Holds the battery of a fighting robot through hard knocks, and keeps the lid's load off the cells. Origin: pack centre in plan, floor top; x left, y rearward, z up.

- Pack 74 × 24 × 22, long side along x, between 6 mm foam pads. Two 2.3 mm leads leave at the -x end and must run forward to y -40, above the motor tags.
- Lid underside z 30.5; rear wall y 14.8.
- Two motors, 25 mm in diameter, lie along x at y -30, z 16. Their ends are at x ±5.5; live tags reach x ±3 at y -22 and -38.
- Floor, 1.5 mm thick: 5.3 mm holes at (±42.3, 0), 3 × 12 mm screws from below at (±42.3, -9).
- Wires to hold down: 1.8 mm at x ±2.1 and ±4.1, y -47; 1.3 mm at x 48.8 and 50.2, y -9.
- Park a four-pole balance plug near x -42, y 5.
- The lid may carry a 1.36 kg opponent. The pack is lifted out by hand.

Build one a year.

Lithium cells must not be crushed, so the tray's four walls run the full 30.5 mm from floor to lid and take the lid's load. The pack floats between its foam pads, each squeezed from 6 to about 4.3 mm. The bay is 75 × 25 mm, 0.5 mm clear all round.

Walls are 1.8 mm printed nylon, a process that also allows the wire guides to grow from the same piece. Both end walls are notched above z 13.5, for the leads and for fingers.

A 3 mm wide gutter takes the two leads, one above the other, along the front wall and forward between the motors. Its underside is at z 23, above the tags. The 1.8 mm web that carries it also stands between the two motors' tags and keeps them apart.

Low bridges hold the other wires to the floor, and a small holster takes the balance plug. Two pegs locate the tray, and bosses 13 mm high take its screws.

The part in build123d (millimetres):

```python
"""Battery tray. Four walls from floor to lid round the pack. A gutter takes its leads to the front, on a web that parts the motors' tags; bridges hold the motors' and the lamp's wires."""

from build123d import *

SIDES = (1, -1)  # left, right
ON, UNDER = (Align.CENTER, Align.CENTER, Align.MIN), (Align.CENTER, Align.CENTER, Align.MAX)
PILOT_3 = 2.3
PILOT_DEPTH = 11.5
PEG_D, PEG_L, BOSS_D, BOSS_H = 5, 1.3, 7, 13  # printed pieces stand in the floor on pegs, and take its screws in bosses
LEAD_IN = 0.4  # chamfer on the pegs' ends and the mouths of the screw holes
SLIP, GAP = 0.3, 0.5  # room on each side of the wires under a bridge; room beside a printed or laser-cut face
GROUND_GAP = 3
FLOOR_T, LID_T = 1.5, 1.5
FLOOR_TOP = GROUND_GAP + FLOOR_T
RAIL_H = 32
TOP = FLOOR_TOP + RAIL_H
LID_Z = TOP - LID_T
INNER_H = LID_Z - FLOOR_TOP
REAR_Y = 165
TRAY_BAY, TRAY_WALL, TRAY_NOTCH = (75, 25), 1.8, ((-5, 10.5), 13.5)  # its walls carry the lid; notches for leads and fingers
TRAY_X, TRAY_Y = [size / 2 + TRAY_WALL for size in TRAY_BAY]
BATTERY_Y = REAR_Y - GAP - TRAY_Y
TRAY_FOOT, TRAY_FOOT_T, TRAY_SCREW_Y = (7.5, 18), 2, BATTERY_Y - 9
TRAY_SCREW_X = TRAY_X + BOSS_D / 2 - GAP
HOLSTER, HOLSTER_WALL, HOLSTER_H = (6.4, 12.8), 1.5, 7  # the balance plug is parked here
HOLSTER_AT = (-TRAY_X - HOLSTER[0] / 2, BATTERY_Y + 5)
GUTTER_W, GUTTER_WALL, GUTTER_Z, GUTTER_R, GUTTER_END_Y = 3, 1.2, 27.5, 7.5, 110  # leads the pack's wires over the motors' tags
GUTTER_Y = BATTERY_Y - TRAY_Y - GUTTER_W / 2
LEAD_D = 1.3
MOTOR_WIRE_D = 1.8
CLAMP_L, CLAMP_T, CLAMP_WALL = 4, 3.2, 2.5  # bridges that hold leads on the floor
MOTOR_CLAMP_Y = 103
MOTOR_LANES = (2.1, 4.1)
LAMP_LANES = (48.8, 50.2)


def facing(point, way):
    """A place whose z axis points that way: out of a hole, or toward a screw's head."""
    return Plane(origin=point, z_dir=way).location


def span(low, high):
    """Middle and length of a stretch."""
    return (low + high) / 2, abs(high - low)


def pin(d, length, lead_in=LEAD_IN):
    """Hangs from z = 0, with a lead-in at its end."""
    with BuildPart() as shape:
        Cylinder(d / 2, length, align=UNDER)
        chamfer(shape.edges().sort_by(Axis.Z)[0], lead_in)
    return shape.part


def lead_tunnel(lanes, d):
    """Middle and size of the way under a bridge, for leads that lie side by side."""
    x, width = span(lanes[0], lanes[-1])
    return x, (width + d + 2 * SLIP, CLAMP_L, d)


clamp_y, gutter_y, end_y, gutter_z = MOTOR_CLAMP_Y - BATTERY_Y, GUTTER_Y - BATTERY_Y, GUTTER_END_Y - BATTERY_Y, GUTTER_Z - FLOOR_TOP
screws, holster = [(s * TRAY_SCREW_X, TRAY_SCREW_Y - BATTERY_Y) for s in SIDES], (HOLSTER_AT[0], HOLSTER_AT[1] - BATTERY_Y)
(motor_x, motor_tunnel), (lamp_x, lamp_tunnel) = lead_tunnel(MOTOR_LANES, MOTOR_WIRE_D), lead_tunnel(LAMP_LANES, LEAD_D)
peg, (notch_y, notch_w) = pin(PEG_D, PEG_L), span(*TRAY_NOTCH[0])
with BuildPart() as tray:
    Box(2 * TRAY_X, 2 * TRAY_Y, INNER_H, align=ON)
    with Locations((0, TRAY_FOOT[1] / 2 - TRAY_Y)):
        Box(2 * (TRAY_X + TRAY_FOOT[0]), TRAY_FOOT[1], TRAY_FOOT_T, align=ON)
    with Locations(*screws):
        Cylinder(BOSS_D / 2, BOSS_H, align=ON)
    with Locations(holster):
        Box(*[size + 2 * HOLSTER_WALL for size in HOLSTER], HOLSTER_H, align=ON)
    with BuildLine(Plane.XY.offset(gutter_z)) as way:
        FilletPolyline((-TRAY_X, gutter_y), (0, gutter_y), (0, end_y), radius=GUTTER_R)
    with BuildSketch(Plane.YZ.offset(-TRAY_X)):
        with Locations((gutter_y, INNER_H)):
            Rectangle(GUTTER_W + 2 * GUTTER_WALL, INNER_H - gutter_z, align=(Align.CENTER, Align.MAX))
            Rectangle(GUTTER_W, INNER_H - gutter_z - GUTTER_WALL, align=(Align.CENTER, Align.MAX), mode=Mode.SUBTRACT)
    sweep(path=way.line)
    with BuildSketch(Plane.YZ):
        Polygon((clamp_y, 0), (-TRAY_Y, 0), (-TRAY_Y, gutter_z + GUTTER_WALL), (end_y, gutter_z + GUTTER_WALL), (end_y, 2 * CLAMP_T), (clamp_y, CLAMP_T), align=None)
    extrude(amount=TRAY_WALL / 2, both=True)
    with Locations((0, clamp_y)):
        Box(2 * (motor_x + CLAMP_WALL) + motor_tunnel[0], CLAMP_L, CLAMP_T, align=ON)
    with Locations((lamp_x, screws[0][1])):
        Box(lamp_tunnel[0] + 2 * CLAMP_WALL, CLAMP_L, CLAMP_T, align=ON)
        Box(*lamp_tunnel, align=ON, mode=Mode.SUBTRACT)
    with Locations(*[(s * motor_x, clamp_y) for s in SIDES]):
        Box(*motor_tunnel, align=ON, mode=Mode.SUBTRACT)
    Box(*TRAY_BAY, INNER_H, align=ON, mode=Mode.SUBTRACT)
    with Locations((0, notch_y, TRAY_NOTCH[1])):
        Box(2 * TRAY_X, notch_w, INNER_H, align=ON, mode=Mode.SUBTRACT)
    with Locations((*holster, TRAY_FOOT_T)):
        Box(*HOLSTER, HOLSTER_H, align=ON, mode=Mode.SUBTRACT)
    with Locations(*[(x, 0) for x, y in screws]):
        add(peg)
    with Locations(*[facing((x, y, 0), (0, 0, -1)) for x, y in screws]):
        CounterSinkHole(PILOT_3 / 2, PILOT_3 / 2 + LEAD_IN, PILOT_DEPTH, 90)

result = tray.part
```
